Needed: 60,000 left hands a year for a toy robot that folds into a truck. Both hands join at their tips to form the front bumper, so the front face should look like one. The hand carries no load as a hand.

Datum: the vertical wrist axis at mid-height; x outward, y backward, z up, in mm.

- Forearm fork: 20.3 gap, steel pin 2.5 in diameter fixed in it. The hand swings 90° and must stay where it is put, braked by two bought O-rings, 4.5 × 1.8. Faces of the fork stop the swing: 6 behind the axis with the hand pointing inward, and 6 outward of it with the hand pointing forward.
- The truck's centre plane is at x = −40.2.
- The right hand's peg crosses that plane at y = 0, z = −6.8. It is 6.6 deep (y) and 5 high at its root, tapers 4° a side and reaches about 5 past the plane. A groove 0.25 deep runs up its rear face at x = −36.4.
- The right hand has a matching socket at z = 4.2.
- The joined hands resist a 7 N pull. Twist at the wrist: 0.34 N m.

The joined hands must line up and then stay shut, and these are separate jobs. A tapered peg at z = 4.2 and a socket at z = −6.8 do the aligning.

For the holding, a leaf 2.1 mm thick at its tip and 2.5 mm at its root hangs from the roof of the hollow fingers, behind the socket. Its ridge enters the groove of the right hand's peg with 0.25 mm of preload. Rooted at the roof, the leaf is 21 mm long, so it can bend aside without much strain even in ABS. The catch should hold about 9 N, to be tested.

The wrist is a tongue 19.8 mm high, with a bore that fits the pin at 2.7 mm. Each end has a groove 1.3 mm deep round a 4.7 mm spigot. The O-ring stretches over the spigot, stays on during assembly, and is squeezed about 0.25 mm by the fork.

Pockets from below keep the hand hollow. The heel's pocket ends at x = −5.6, which leaves 1 mm of wall beside the lower O-ring groove. Ending it at −4.8 would leave only 0.2 mm, too thin to fill reliably. The front carries a ribbed plate in a frame, as the bumper. All of it is moulded in one piece, with slides.

The part in CadQuery (millimetres):

```python
"""Left hand."""

import math
import cadquery as cq

WALL = 1.5
DRAFT, CORE_DRAFT = 0.7, 0.55  # degrees: on walls and bosses, on ribs and in bores
LEAN = 0.012  # DRAFT as a slope
LAND = 2.8  # half the length of the bore's bearing face, which has no draft
RUN = 0.2  # play on the diameter where a pin, stub or ball turns in a moulding
RING_GROOVE = (4.7, 9.2)
RING_DEEP = 1.3
SHOULDER = (49.5, 0, 153)
WRIST = (-9.3, -55.5, 0.3)  # from the elbow
TONGUE_R, TONGUE_HALF, TONGUE_Z, HAND_Z, HAND_ROOT, HAND_TIP, HAND_FRONT = 5.7, 6, 9.9, 13, -9.1, -39.9, -7.4
HAND_PLAN = [(HAND_ROOT, HAND_FRONT), (HAND_ROOT, 11), (-13, 13.6), (-19.4, 11.4), (-21.4, 1), (-24, -3.4), (-28, -3), (-31, 1), (-31.6, 9), (-36.6, 10), (HAND_TIP, 6), (HAND_TIP, HAND_FRONT)]
THUMB = [(HAND_ROOT - 0.3, -4.4), (HAND_ROOT - 0.3, 10.7), (-13, 13.2), (-19, 11), (-20, 5.4), (-17.4, 0.6), (-17, -4.8)]
THUMB_Z, THUMB_LINES = 16.3, [[(-9.6, 7.6), (-17.6, 1.6)], [(-11, 11.4), (-19.8, 5.6)]]
THUMB_SLOT = [(-18, -4.4), (-18.4, 0), (-19.9, 0), (-21.8, -4.4)]
GRILLE_X, GRILLE_Z, GRILLE_RIBS, GRILLE_DEEP = -14.2, (-10.2, 7.2), 6, 1.5
PEG, PEG_Y, PEG_Z, PEG_LONG, PEG_PLAY, PEG_TAPER = (6.6, 5), 0, (4.2, -6.8), 5.4, 0.2, 4
CATCH_X, CATCH_Y, CATCH_BEVEL, CATCH_FLANK = (-37.2, -34.1), (2.9, 5), 0.4, 55
RIDGE_X, PEG_GROOVE, CATCH_PRELOAD = -36.4, 0.25, 0.25
HEEL_POCKET = [(-5.6, -4.2), (-5.6, 4.2), (-10.6, 4.2), (-10.6, 9.8), (-13.2, 11.6), (-17.8, 9.9), (-18.6, 5), (-16.6, 1), (-16.4, -4.2)]  # leaves 1 mm of wall beside the lower O-ring groove
PALM_POCKET = [(-15, -4.4), (-15, 4), (-19.2, 4), (-19.9, 0.4), (-22.8, -4.4)]
THUMB_POCKET = [(-11.4, -2.4), (-11.4, 4), (-11.4, 9.2), (-13.2, 10.6), (-17, 9.2), (-17.7, 5.4), (-15.4, 1.2), (-15.1, -2.4)]
FINGER_POCKET = [(-29.2, -4.5), (-32.4, 0.4), (-33, 7.7), (-36, 8.5), (-38.4, 5.6), (-38.4, -4.5)]
FINGER_GAPS, FINGER_GAP_Y, SEAM_W, SEAM_DEEP = (-6.4, 0, 6.4), (4.8, 8.4), 0.4, 0.15
WRIST_PIN = (2.5, 32, 3.1, 0.8)


def box(u0, u1, v0, v1):
    return [(u0, v0), (u1, v0), (u1, v1), (u0, v1)]


def outline(points, corner):
    """A polygon with rounded corners."""
    return cq.Sketch().polygon([*points, points[0]]).vertices().fillet(corner)


def inset(points, d):
    """A counterclockwise polygon with every side moved in by d, its corners kept sharp."""
    moved = []
    for a, b, c in zip(points[-1:] + points[:-1], points, points[1:] + points[:1]):
        before, after = math.dist(a, b), math.dist(b, c)
        m = ((a[1] - b[1]) / before, (b[0] - a[0]) / before)
        n = ((b[1] - c[1]) / after, (c[0] - b[0]) / after)
        k = d / (1 + m[0] * n[0] + m[1] * n[1])
        moved.append((b[0] + k * (m[0] + n[0]), b[1] + k * (m[1] + n[1])))
    return moved


def prism(start, end, points, taper):
    """A sharp-cornered polygon raised from z start to end, narrowing by taper degrees."""
    first = [(x, y, start) for x, y in points]
    last = [(x, y, end) for x, y in inset(points, abs(end - start) * math.tan(math.radians(taper)))]
    sides = [[first[i - 1], first[i], last[i], last[i - 1]] for i in range(len(points))]
    faces = [
        cq.Face.makeFromWires(cq.Wire.makePolygon([cq.Vector(*p) for p in loop], close=True))
        for loop in [first, last, *sides]
    ]
    return cq.Workplane(obj=cq.Solid.makeSolid(cq.Shell.makeShell(faces)))


def turned(profile):
    """A profile of (radius, z) revolved about the z axis."""
    return cq.Workplane("XZ").polyline(profile).close().revolve(360, (0, 0, 0), (0, 1, 0))


PEG_AT_RIDGE = 2 * (HAND_TIP - (SHOULDER[0] + WRIST[0] + HAND_TIP)) - RIDGE_X  # x where the left hand's ridge meets the right hand's peg, with the right hand drawn as a left one
GROOVE_Y = PEG_Y + PEG[0] / 2 - (HAND_TIP + 0.5 - PEG_AT_RIDGE) * math.tan(math.radians(PEG_TAPER)) - PEG_GROOVE


def vee(x, y, base):
    """The catch's ridge, which points to -y."""
    half = 0.1 + (base - y) / math.tan(math.radians(CATCH_FLANK))
    return [(x - half, base), (x - 0.1, y), (x + 0.1, y), (x + half, base)]


def catch_leaf(socket_z):
    """It hangs from the roof of the fingers' pocket, behind the socket."""
    (near, far), (face, back) = CATCH_X, CATCH_Y
    section = [*vee(RIDGE_X, GROOVE_Y - CATCH_PRELOAD, face), (far, face), (far, back), (near + CATCH_BEVEL, back), (near, back - CATCH_BEVEL), (near, face + CATCH_BEVEL)]
    return prism(socket_z - PEG[1] / 2, HAND_Z - WALL + 0.2, section, -CORE_DRAFT)


(w, h), (low, high), r = PEG, GRILLE_Z, (WRIST_PIN[0] + RUN) / 2
peg_z, socket_z = PEG_Z

body = (
    cq.Workplane("XY")
    .placeSketch(outline(HAND_PLAN, 0.8))
    .extrude(HAND_Z, taper=DRAFT)
    .mirror("XY", union=True)
)

tongue = (
    cq.Workplane("XY")
    .moveTo(0, -TONGUE_R)
    .threePointArc((TONGUE_R, 0), (0, TONGUE_R))
    .lineTo(-4, TONGUE_HALF)
    .lineTo(HAND_ROOT - 1, TONGUE_HALF)
    .lineTo(HAND_ROOT - 1, -TONGUE_HALF)
    .lineTo(-4, -TONGUE_HALF)
    .close()
)
root = tongue.val()
end = root.offset2D(-TONGUE_Z * math.tan(math.radians(DRAFT)), "intersection")[0]
lower_tongue = cq.Solid.makeLoft([root, end.moved(cq.Location((0, 0, -TONGUE_Z)))], True)
hand = body.union(tongue.extrude(TONGUE_Z, taper=DRAFT)).union(cq.Workplane(obj=lower_tongue))

# Thumb, with its joints
hand = hand.union(
    cq.Workplane("XY", origin=(0, 0, HAND_Z - 0.5))
    .placeSketch(outline(THUMB, 1.6))
    .extrude(THUMB_Z - HAND_Z + 0.5, taper=6)
)
for a, b in THUMB_LINES:
    hand = hand.cut(
        cq.Workplane("XY", origin=(0, 0, THUMB_Z - 0.6))
        .pushPoints([((a[0] + b[0]) / 2, (a[1] + b[1]) / 2)])
        .slot2D(math.dist(a, b) + 0.8, 0.8, math.degrees(math.atan2(b[1] - a[1], b[0] - a[0])))
        .extrude(5)
    )
hand = hand.cut(
    cq.Workplane("XY", origin=(0, 0, HAND_Z + 0.1))
    .placeSketch(outline(THUMB_SLOT, 0.5))
    .extrude(-HAND_Z - 0.1, taper=DRAFT)
)

# Ribbed plate in its frame
pitch = (high - low) / GRILLE_RIBS
ribs = [(HAND_FRONT + y, low + pitch * (k + f)) for k in range(GRILLE_RIBS) for y, f in ((GRILLE_DEEP, 0.1), (0.35, 0.3), (0.1, 0.5), (0.35, 0.7), (GRILLE_DEEP, 0.9))]
hand = hand.union(
    cq.Workplane("XZ", origin=(0, HAND_FRONT + 1, 0))
    .placeSketch(outline(box(HAND_TIP + 0.9, GRILLE_X + 1.6, low - 1.6, high + 1.6), 1.5))
    .extrude(1.5)
)
hand = hand.cut(
    cq.Workplane("YZ", origin=(HAND_TIP - 1, 0, 0))
    .polyline([(HAND_FRONT - 2, low), (HAND_FRONT + GRILLE_DEEP, low), *ribs[1:-1], (HAND_FRONT + GRILLE_DEEP, high), (HAND_FRONT - 2, high)])
    .close()
    .extrude(GRILLE_X - HAND_TIP + 1)
)

# Seam along heel and tongue
heel_y, tongue_y, end_y = HAND_FRONT + SEAM_DEEP, SEAM_DEEP - TONGUE_HALF, SEAM_DEEP - TONGUE_R
hand = hand.cut(
    cq.Workplane("XY", origin=(0, 0, -SEAM_W / 2))
    .polyline([(GRILLE_X + 1.6, HAND_FRONT - 1), (GRILLE_X + 1.6, heel_y), (HAND_ROOT, heel_y), (HAND_ROOT, tongue_y), (-4, tongue_y), (0, end_y), (2, end_y), (2, HAND_FRONT - 1)])
    .close()
    .extrude(SEAM_W)
)

# Gaps between the fingers
hand = hand.cut(
    cq.Workplane("YZ", origin=(HAND_TIP - 1, 0, 0))
    .pushPoints([(sum(FINGER_GAP_Y) / 2, z) for z in FINGER_GAPS])
    .slot2D(FINGER_GAP_Y[1] - FINGER_GAP_Y[0] + 0.8, 0.8)
    .extrude(-35 - HAND_TIP + 1)
    .cut(body.translate((0.5, 0, 0)))
)

# Peg and socket that line the two hands up as the bumper
hand = hand.union(
    cq.Workplane("YZ", origin=(HAND_TIP + 0.5, 0, 0))
    .placeSketch(outline(box(PEG_Y - w / 2, PEG_Y + w / 2, peg_z - h / 2, peg_z + h / 2), 1.5))
    .extrude(-PEG_LONG - 0.5, taper=PEG_TAPER)
    .faces("<X")
    .edges()
    .fillet(0.8)
)
hand = hand.cut(
    cq.Workplane("YZ", origin=(HAND_TIP - 1, 0, 0))
    .placeSketch(outline(box(PEG_Y - w / 2, PEG_Y + w / 2 + PEG_PLAY, socket_z - h / 2 - PEG_PLAY, socket_z + h / 2 + PEG_PLAY), 0.6))
    .extrude(3.4)
)

# The eye, with a groove for an O-ring at each end
spigot, rim, floor = RING_GROOVE[0] / 2, RING_GROOVE[1] / 2, TONGUE_Z - RING_DEEP
groove = turned([(spigot, floor), (rim, floor), (rim + RING_DEEP * LEAN, TONGUE_Z), (spigot - RING_DEEP * LEAN, TONGUE_Z)])
hand = hand.cut(groove).cut(groove.mirror("XY"))

# Pockets from below, in the fingers, the palm, the heel and the thumb
hand = (
    hand.cut(prism(-HAND_Z - 1, HAND_Z - WALL, FINGER_POCKET, CORE_DRAFT))
    .cut(prism(-HAND_Z - 1, TONGUE_Z - WALL, HEEL_POCKET, CORE_DRAFT))
    .cut(prism(-HAND_Z - 1, -WALL, PALM_POCKET, DRAFT))
    .cut(prism(0, THUMB_Z - 1.9, THUMB_POCKET, DRAFT))
    .cut(turned([(0, -HAND_Z), (r + 0.12, -HAND_Z), (r, -LAND), (r, LAND), (r + 0.12, HAND_Z), (0, HAND_Z)]))
)

# The lower socket has the leaf
result = hand.union(catch_leaf(socket_z))
```
